An aluminium box-section mast, 80 mm wide and 50 deep, stands on a measuring machine's carriage and holds up the vertical axis's balance wire and belt pulley; the foot joins it to the flat casting below. With the mast's centre as datum, the casting has M8 threads 56 mm to either side, at 38 mm in front and 12 mm behind, and its flat face is 136 mm wide and begins 52 mm in front. Wire and belt tip the mast forward with up to 80 N m. Cover walls stand 170 mm apart around it, and the moving ram passes 73 mm in front. Mass counts, since the carriage has to be accelerated. One per machine, 60 a year.

The foot has to be joined to an aluminium section, so it is of 6061 too and is welded to the mast. It is laser cut from 10 mm plate, with no machining.

It is 136 × 80, as wide as the casting's face, and starts at the face's front edge. At the back it runs 3 mm past the mast, which leaves a ledge for the weld.

Tipping forward, the foot turns about its front edge. The rear screws are 64 mm behind that, so they share 80 / 0.064 = 1,250 N, 625 each, which is little for M8. Each screw stands 16 mm from the mast's side, and 625 × 16 = 10 N m bends some 50 mm of plate with 12 MPa. The thickness is there for stiffness.

The holes are 9 mm. A 13 mm screw head leaves 9.5 mm to the mast for the weld and the key.

CAD program (FreeCAD, mm):

```python
"""Mast foot. The origin is on the ram's axis, 108 in front of the mast's centre, and on the casting's face; y points back."""

import FreeCAD as App
import Part
from FreeCAD import Vector

SIDES = (-1, 1)
CLEARANCE = {3: 3.4, 4: 4.5, 5: 5.5, 6: 6.6, 8: 9, 10: 11}
SHEET = 3
PAD_ROOM = 21
SQUARE = 70
RAM_HALF = SQUARE / 2
CAGE = RAM_HALF + PAD_ROOM
TOP_HALF = 68
MAST = (80, 50, 6, 2)
MAST_Y = 83
MAST_FOOT_T = 10
MAST_SCREWS = [(s * 56, y) for s in SIDES for y in (70, 120)]
TOWER_BACK = MAST_Y + MAST[1]

# Plate with round corners
foot = Part.makeBox(2 * TOP_HALF, TOWER_BACK + SHEET - CAGE, MAST_FOOT_T, Vector(-TOP_HALF, CAGE, 0))
corners = [e for e in foot.Edges if abs(e.CenterOfMass.z - MAST_FOOT_T / 2) < 1e-6]
foot = foot.makeFillet(6, corners)

# Clearance holes
holes = [
    Part.makeCylinder(CLEARANCE[8] / 2, MAST_FOOT_T + 0.2, Vector(x, y, -0.1))
    for x, y in MAST_SCREWS
]
foot = foot.cut(holes)

result = foot
Part.show(result)
```
